Four splayed tube legs carry a 32 kg spraying drone. This part joins the top of one leg to the underside of the frame's bottom plate. Datum: the point where the leg's axis meets that underside; x runs outboard along the plate.

- Leg: tube 20 mm outside, 1.5 mm wall, leaning 20° from plumb with its foot outboard. A 4.2 mm cross hole lies 15 mm from its end, in the plane of the lean.
- Plate: 3 mm thick, with clearance holes for M4 × 10 screws from above at x = −6 and +9, y = ±12 mm.
- From 3 to 5 mm below the plate the part passes a 33 × 42 mm window in the body shell, centred at x = 1 mm.
- Worst landing: 157 N upward on the leg's foot, 151 mm outboard of the datum.
- The leg must come out for replacement.
- Wet, dirty surroundings. 480 a year.

The landing bends the joint by 157 N × 0.151 m = 24 N m, so I want a deep socket and a broad foot in one piece. I mill it from 6061-T6.

The 20° lies in the foot's slanted face, which leaves the bore in line with the leg and the cross hole square to it. The bore is 20.2 mm and 28 mm deep, chamfered at its mouth, and the leg stands on its bottom.

The neck is 26.6 mm across with two flats 23.5 mm apart, on which the cross bolt's head and nut sit square. At the bolt hole, the weakest place, the bending stress is about 24 MPa.

The foot is 27 × 38 mm and passes the window. Levering on its outboard edge, the two inboard screws pull about 530 N each. The threads are 8.5 mm deep for the 7 mm of screw that comes through the plate, and they stop short of the leg's bore.

CAD program (build123d, mm):

```python
"""Leg socket. z runs up the leg; the slanted face through the origin bears on the bottom plate."""

from build123d import *

DOWN = (Align.CENTER, Align.CENTER, Align.MAX)
CUT = Mode.SUBTRACT
SIDES = (-1, 1)
PITCH = {3: 0.5, 4: 0.7, 5: 0.8, 8: 1.25}
LEAD_IN = 0.5
LEG_D = 20
SPLAY = 20
FOOT, FOOT_T, SOCKET_D, SOCKET_FLATS, SOCKET_END, SOCKET_BOLT, SOCKET_HOLE = (27, 38, 6), 16, 26.6, 23.5, 44, 31, 4.2
FOOT_SCREWS, FOOT_THREAD, SOCKET_BORE = [(x, sy * 12) for x in (-6, 9) for sy in SIDES], 8.5, LEG_D + 0.2


def drill_depth(d, depth):
    return depth + 2.5 * PITCH[d]


def tapped_hole(d, depth):
    Cylinder(d / 2, depth, align=DOWN, mode=CUT)
    Cylinder((d - PITCH[d]) / 2, drill_depth(d, depth), align=DOWN, mode=CUT)


def spread(frames, spots, z=0, flip=False):
    """Each spot in each frame; flipped, z points down."""
    return [frame * Pos(x, y, z) * Rot(180 * flip, 0, 0) for frame in frames for x, y in spots]


ALONG_X = Rot(0, 90, 0)


def socket_neck():
    with BuildSketch() as neck:
        Circle(SOCKET_D / 2)
        Rectangle(SOCKET_FLATS, SOCKET_D + 2, mode=Mode.INTERSECT)
    return neck.sketch


plate = Rot(0, SPLAY, 0)
with BuildPart() as socket:
    with BuildSketch(Plane.XY.offset(-FOOT_T)):
        RectangleRounded(*FOOT)
    extrude(amount=2 * FOOT_T)
    split(bisect_by=Plane(plate), keep=Keep.BOTTOM)
    extrude(Pos(0, 0, -SOCKET_END) * socket_neck(), amount=SOCKET_END - FOOT_T, dir=(0, 0, 1))
    with Locations(Pos(0, 0, -SOCKET_END) * Rot(180, 0, 0)):
        CounterSinkHole(SOCKET_BORE / 2, LEG_D / 2 + LEAD_IN, SOCKET_END - FOOT_T, 90)
    with Locations(Pos(0, 0, -SOCKET_BOLT) * ALONG_X):
        Cylinder(SOCKET_HOLE / 2, 2 * SOCKET_D, mode=CUT)
    with Locations(*spread([plate], FOOT_SCREWS)):
        tapped_hole(4, FOOT_THREAD)

result = socket.part
```
